A hand-held mouse moves a positioning plate at a sixth of its own travel through this lever, of which 150 are needed a year. The lever passes through three spherical bearings with Ø4 bores in balls 10.5 mm long: the lowest is fixed in the base, the next sits in the plate's arm 13.5 mm higher, and the top one in the mouse, 81 mm above the lowest. The mouse travels 42 mm each way at constant height, so the rod must be fast in the top ball and slide freely in the other two, yet it may not pull out when someone lifts the mouse; there are 20 mm free below the lowest bearing's centre, and a hand may push the mouse with 20 N when the plate is already against its stop.

When the mouse is 42 mm out, the rod leans atan(42 / 81) = 27.4°, and the outer bearings are 81 / cos 27.4° = 91.2 mm apart instead of 81. The rod therefore slides up to 10 mm through the lower balls at every full stroke. I make it from 420 stainless, turned, hardened and ground, so that it doesn't wear loose.

It has two diameters. The top 10.5 mm are 4.01 and press into the mouse's ball; the rest is 3.98 and slides.

A groove for a circlip starts 96.5 mm below the top bearing's centre. That is 91.2 plus half the lowest ball, so the clip just clears the ball at full lean and stops the rod when the mouse is lifted. Upright, the foot hangs 17.5 mm below the lowest bearing, within the 20 allowed.

With 20 N against the stop, bending at the middle bearing is 32 × 20 × 67.5 / (π × 3.98³) = 218 MPa, which hardened steel takes easily.

CAD program (FreeCAD, mm):

```python
"""Mouse rod. The 6 : 1 lever. Its head is pressed into the mouse's ball; it slides in the other two. A circlip on its foot keeps the mouse down at the end of the travel."""

import FreeCAD as App
import Part
from FreeCAD import Vector

CIRCLIP = (3.8, 0.4, 0.5)  # DIN 471, 4 x 0.4: groove diameter, thickness, groove width
MOUSE_ROD_D = 4
SWIVEL_L = 10.5
MOUSE_ROD_GROOVE, MOUSE_ROD_FOOT = -96.5, -98.5  # from the top swivel
MOUSE_ROD_FITS = [(MOUSE_ROD_D + 0.01, -SWIVEL_L / 2, SWIVEL_L / 2), (MOUSE_ROD_D - 0.02, MOUSE_ROD_FOOT, -SWIVEL_L / 2)]  # diameter, from, to


def turned(profile):
    """Revolves an outline of (radius, z) about the z axis."""
    points = [Vector(r, 0, z) for r, z in profile]
    face = Part.Face(Part.makePolygon(points + points[:1]))
    return face.revolve(Vector(0, 0, 0), Vector(0, 0, 1), 360)


(tight, step, top), (free, foot, _) = MOUSE_ROD_FITS
rod = turned([
    (0, foot), (free / 2 - 0.4, foot), (free / 2, foot + 0.4),
    (free / 2, MOUSE_ROD_GROOVE - CIRCLIP[2]), (CIRCLIP[0] / 2, MOUSE_ROD_GROOVE - CIRCLIP[2]),
    (CIRCLIP[0] / 2, MOUSE_ROD_GROOVE), (free / 2, MOUSE_ROD_GROOVE),
    (free / 2, step), (tight / 2, step), (tight / 2, top - 0.4), (tight / 2 - 0.4, top), (0, top),
])

result = rod
Part.show(result)
```
